Round the chuck of a wafer probe station, the platen carries needle positioners on a 3 mm magnetic sheet, and this plate stiffens that sheet. From the optical axis (x right, y back): the sheet has a slot 250 wide, open to the front and round about the axis, holes for M3 screws at x ±240 with y -125, 100 and 320, at ±145, -125 and at 0, 150 and 320, and M4 threads at ±266, -140; it reaches to x ±335 and y -171; beams 15 wide lie below at x ±272.5, from y -110 back, with M6 threads at y -82, 48, 188 and 318; uprights stand at x ±290. The platen carries 100 N, may give 0.05 mm under 40 N at its front edge, beams included, and is lifted by hand; 60 a year, clean and dry.

Stiffness beside the slot sets the thickness. There the plate stands 140 mm inward from its beam with nothing below, and the beam ends 42 mm behind the front edge. Of a strip as wide as it is long, 98 mm then lie on the beam. Taken as 98 mm wide, 15 mm of aluminium gives FL³/3EI = 0.019 mm under 40 N; 10 mm would give 0.064 mm and miss the 0.05 mm even without the beams. The true figure is to be tested.

The hand lifts this plate, so weight counts. At 3.3 million mm³ it weighs 8.8 kg in aluminium; steel would be nearly three times as heavy.

Tooling plate comes flat and low in stress, so it stays flat when the slot is cut out. It is milled on a vacuum table to 560 x 500 mm, which leaves 10 mm to each upright.

Eight M6 heads are sunk, because the sheet lies over them. At the front corners the threads are in the sheet, so those M4 screws come from below. Their counterbores are only 1.4 mm deep: a 16 mm screw then reaches 2.4 mm into the 3 mm sheet. Such a screw may be 0.35 mm too long; it then reaches 2.75 mm and stays inside. With counterbores 1.8 mm deep it would stand 0.15 mm out of the face that carries the positioners.

The part in CadQuery (millimetres):

```python
"""Platen plate. About the optical axis."""

import itertools
import cadquery as cq


def pm(half, about=0):
    return (about - half, about + half)


def grid(xs, ys):
    return list(itertools.product(*(v if isinstance(v, (tuple, list, range)) else (v,) for v in (xs, ys))))


METRIC = {2: (0.4, 2.4, 3.8, 4.3, 1.5), 3: (0.5, 3.4, 5.5, 6.2, 2.5), 4: (0.7, 4.5, 7, 8, 3), 5: (0.8, 5.5, 8.5, 9.5, 4),
          6: (1, 6.6, 10, 11, 5), 8: (1.25, 9, 13, 14.5, 6), 10: (1.5, 11, 16, 18, 8), 12: (1.75, 13.5, 18, 20, 10)}
HEAD_SINK = 0.4  # a cap head lies this far under the face
BEAM_T = 15
PLATEN_HALF, PLATEN_FRONT, PLATEN_REAR, PLATEN_T = 280, -270, 230, 15
OPTIC_Y, OPENING_R, PLATEN_CORNER, SHEET_CORNER = -118, 125, 15, 5
BEAM_X = PLATEN_HALF - BEAM_T / 2
PLATEN_SCREWS_Y = (-200, -70, 70, 200)
SHEET_SCREWS = grid(pm(240), (-125, 100, 320)) + grid(pm(145), -125) + grid(0, (150, 320))
CORNER_SCREWS, CORNER_SINK = grid(pm(266), PLATEN_FRONT + 12 - OPTIC_Y), 1.4  # hold the sheet's front corners from below; the longest screw ends inside the sheet
PLATEN_SCREWS = grid(pm(BEAM_X), [y - OPTIC_Y for y in PLATEN_SCREWS_Y])


def tap(body, points, m, depth):
    """Blind threads: the core hole runs three pitches further."""
    pitch = METRIC[m][0]
    core = round(m - pitch + 0.01, 1)
    return body.pushPoints(points).hole(core, depth + 3 * pitch).pushPoints(points).hole(m, depth)


front, rear = (y - OPTIC_Y for y in (PLATEN_FRONT, PLATEN_REAR))

# Open toward the front, round the chuck.
part = (
    cq.Workplane("XY")
    .moveTo(OPENING_R, 0)
    .lineTo(OPENING_R, front)
    .lineTo(PLATEN_HALF, front)
    .lineTo(PLATEN_HALF, rear)
    .lineTo(-PLATEN_HALF, rear)
    .lineTo(-PLATEN_HALF, front)
    .lineTo(-OPENING_R, front)
    .lineTo(-OPENING_R, 0)
    .threePointArc((0, OPENING_R), (OPENING_R, 0))
    .close()
    .extrude(PLATEN_T)
    .edges("|Z and (>X or <X)")
    .fillet(PLATEN_CORNER)
)
part = (
    part.edges("|Z")
    .edges(cq.selectors.BoxSelector((-OPENING_R - 1, front - 1, -1), (OPENING_R + 1, front + 1, PLATEN_T + 1)))
    .fillet(SHEET_CORNER)
)

# Corner screws, heads in the underside
underside = cq.Workplane("XY").pushPoints(CORNER_SCREWS)
part = part.cut(underside.circle(METRIC[4][1] / 2).extrude(PLATEN_T))
part = part.cut(underside.circle(METRIC[4][3] / 2).extrude(CORNER_SINK))

# Platen screws and sheet threads, from the top
part = (
    part.copyWorkplane(cq.Workplane("XY", origin=(0, 0, PLATEN_T)))
    .pushPoints(PLATEN_SCREWS)
    .cboreHole(METRIC[6][1], METRIC[6][3], 6 + HEAD_SINK)
)
part = tap(part, SHEET_SCREWS, 3, 9)

result = part
```
